This is the first gear of a small robot drive: it sits on the motor's shaft, turns at up to 11,700 rpm and passes on 5 N mm at stall. The shaft is 2 mm round with a flat that leaves 1.5 mm, 4 mm long from a shoulder to the tip, and nothing else will stop the gear from creeping off. It drives a 28-tooth crown gear of module 0.5 whose axis crosses the shaft's at right angles 4.75 mm beyond the tip; the crown's teeth lie 6.9 to 8 mm from its own axis, with tips 1.95 mm and roots 2.95 mm from the shaft's axis. On assembly the motor slides in with the gear fitted, between two posts 6 mm apart. The yearly need is 12,000, run in grease indoors.

Grip on the shaft decides the bore, and the crown's roots decide the teeth. I mould the gear in acetal, 4 mm long, so that it uses the whole flat and covers the crown's tooth ring.

The D-shaped bore is 1.95 mm, 0.05 mm tight, because only its grip holds the gear on. The flat carries the torque.

Nine teeth of module 0.5, shifted outward by 0.4 module, put the root at 1.8 mm radius and leave 0.8 mm of wall over the bore. Eight teeth would leave under 0.6 mm. The addendum is cut to 0.8 module, which puts the tips at 2.85 mm. At 1.1 module they would reach 3.0 mm, and so run into the crown's roots and touch the posts. Both ends of the bore are chamfered, so either end can lead onto the shaft.

The part in CadQuery (millimetres):

```python
"""Motor pinion. Its bore takes the motor's D shaft; the flat lies on -x."""

from math import acos, cos, degrees, pi, radians, sin, sqrt, tan
import cadquery as cq

LEAD_IN = 0.3  # chamfer at both ends of the bore
MODULE, PRESSURE, BACKLASH = 0.5, 20, 0.1
MOTOR_TEETH = 9
MOTOR_SHIFT = 0.4
MOTOR_ADDENDUM = 0.8
ADDENDUM, DEDENDUM, ROOT_H = 1.1, 1.3, 0.6  # in modules; for this gear MOTOR_ADDENDUM takes the place of the first
MOTOR_PINION_L = 4
PINION_PRESS = 0.05  # of the motor's pinion, which only its grip keeps on the shaft
ROTOR_SHAFT_D = 2
ROTOR_FLAT = 1.5  # across the flat that drives the pinion


def polar(r, angle):
    return r * cos(radians(angle)), r * sin(radians(angle))


def flank(teeth, shift, r):
    """Half the angle, in degrees, that an involute tooth takes up at radius r."""
    pressure = radians(PRESSURE)
    roll = acos(min(MODULE * teeth / 2 * cos(pressure) / r, 1))
    thickness = pi / 2 + 2 * shift * tan(pressure) - BACKLASH / 2 / MODULE
    return degrees(thickness / teeth + tan(pressure) - pressure - tan(roll) + roll)


def spur(teeth, shift, addendum=ADDENDUM):
    """The outline of a spur gear with fully rounded roots, with a tooth on +x."""
    pitch = MODULE * teeth / 2
    root, tip = pitch - MODULE * (DEDENDUM - shift), pitch + MODULE * (addendum + shift)
    start = max(pitch * cos(radians(PRESSURE)), root + MODULE * ROOT_H)
    middle, step = (start + tip) / 2, 360 / teeth
    foot, waist, top = [flank(teeth, shift, r) for r in (start, middle, tip)]
    outline = cq.Workplane("XY").moveTo(*polar(start, -foot))
    for k in range(teeth):
        at = k * step
        outline = (
            outline.threePointArc(polar(middle, at - waist), polar(tip, at - top))
            .lineTo(*polar(tip, at + top))
            .threePointArc(polar(middle, at + waist), polar(start, at + foot))
            .threePointArc(polar(root, at + step / 2), polar(start, at + step - foot))
        )
    return outline.close()


bore_r = (ROTOR_SHAFT_D - PINION_PRESS) / 2
flat_x = ROTOR_SHAFT_D - ROTOR_FLAT - bore_r
flat_y = sqrt(bore_r**2 - flat_x**2)
bore = (
    cq.Workplane("XY")
    .moveTo(flat_x, -flat_y)
    .threePointArc((bore_r, 0), (flat_x, flat_y))
    .close()
    .extrude(MOTOR_PINION_L)
)

reach = bore_r + 0.2  # takes in the bore's edges, but none of the teeth's
result = (
    spur(MOTOR_TEETH, MOTOR_SHIFT, MOTOR_ADDENDUM)
    .extrude(MOTOR_PINION_L)
    .cut(bore)
    .faces("|Z")
    .edges(
        cq.selectors.BoxSelector(
            (-reach, -reach, -1), (reach, reach, MOTOR_PINION_L + 1), boundingbox=True
        )
    )
    .chamfer(LEAD_IN)
)
```
